A twelve-pole magnetizing core, 52 mm across, is built from three layers, each 6 mm high. Design the outer layer; the middle one will copy its outline. Two per unit make 120 a year, and there is no money for dedicated tooling.

The core is bonded on a 27.9 mm hub. A 3 mm wide key stands out of the hub to radius 15.15. Each slot takes four 1.7 mm wires in a space 3.7 mm wide, from radius 19.5 to 24.5, and below them one insulated 0.6 mm wire at radius 18. The wires go in from outside and bend over the layer's outer face; they carry 800 V. The pole faces should cover 65 to 75% of the pitch. The pulse lasts 0.2 ms. Once the core is potted, its pole faces are ground together with the resin, from 52.4 mm across to 52.

For a 0.2 ms pulse the steel must be laminated, so the layer is a pack of twelve bonded sheets of 0.5 mm M400-50A. They are laser cut, which needs no tool. The program draws the layer as ground; the sheets must be cut 52.4 mm across (d = 52.4), which leaves 0.2 mm a side for grinding.

The slots are open, so that wire can be laid in from outside. At 4.2 mm they leave 0.25 mm on each side of the wires for an epoxy coat and resin. The pole faces are then 9.4 mm of a 13.6 mm pitch, 69%. The round slot root lies at radius 17.3, just below the thin wire. Under it remain 3.3 mm of steel, more than half the tooth's narrowest 5.8 mm, which is enough because a tooth's flux divides to both sides.

The bore is 28 mm. The keyway, 3.1 mm wide and 1.4 mm deep, lies under a tooth, where the steel is deepest. On the outer face the slots' edges are ground to a 1 mm radius, so they don't cut the wires' insulation; the other face stays flat against the middle pack.

The part in build123d (millimetres):

```python
"""Core end plate. A pack of the same sheets; the slots' edges are rounded where the wire bends."""

from build123d import *

POLES = 12
HEAD_D = 52
POLE_PITCH = 360 / POLES
LAYER_H = 6
CORE_BORE = 28
SLOT_W, SLOT_ROOT, TOOTH_R = 4.2, 17.3, 1
KEY_W = 3
KEY_PLAY = 0.1
KEYWAY_DEPTH = 1.4


def make_core_stack(d=HEAD_D):
    """Twelve bonded sheets of 0.5, with one open slot for each pole, and a keyway under one tooth."""
    with BuildPart() as core:
        with BuildSketch():
            Circle(d / 2)
            Circle(CORE_BORE / 2, mode=Mode.SUBTRACT)
            with PolarLocations(SLOT_ROOT + HEAD_D / 4, POLES, POLE_PITCH / 2):
                SlotOverall(HEAD_D / 2, SLOT_W, mode=Mode.SUBTRACT)
            with Locations((0, CORE_BORE / 2)):
                Rectangle(KEY_W + KEY_PLAY, 2 * KEYWAY_DEPTH, mode=Mode.SUBTRACT)
        extrude(amount=LAYER_H)
    return core.part


d = HEAD_D

with BuildPart() as core:
    add(make_core_stack(d))
    rim = core.faces().sort_by(Axis.Z)[-1].outer_wire().edges()
    fillet([e for e in rim if e.geom_type == GeomType.LINE or e.radius < SLOT_W], TOOTH_R)

result = core.part
```
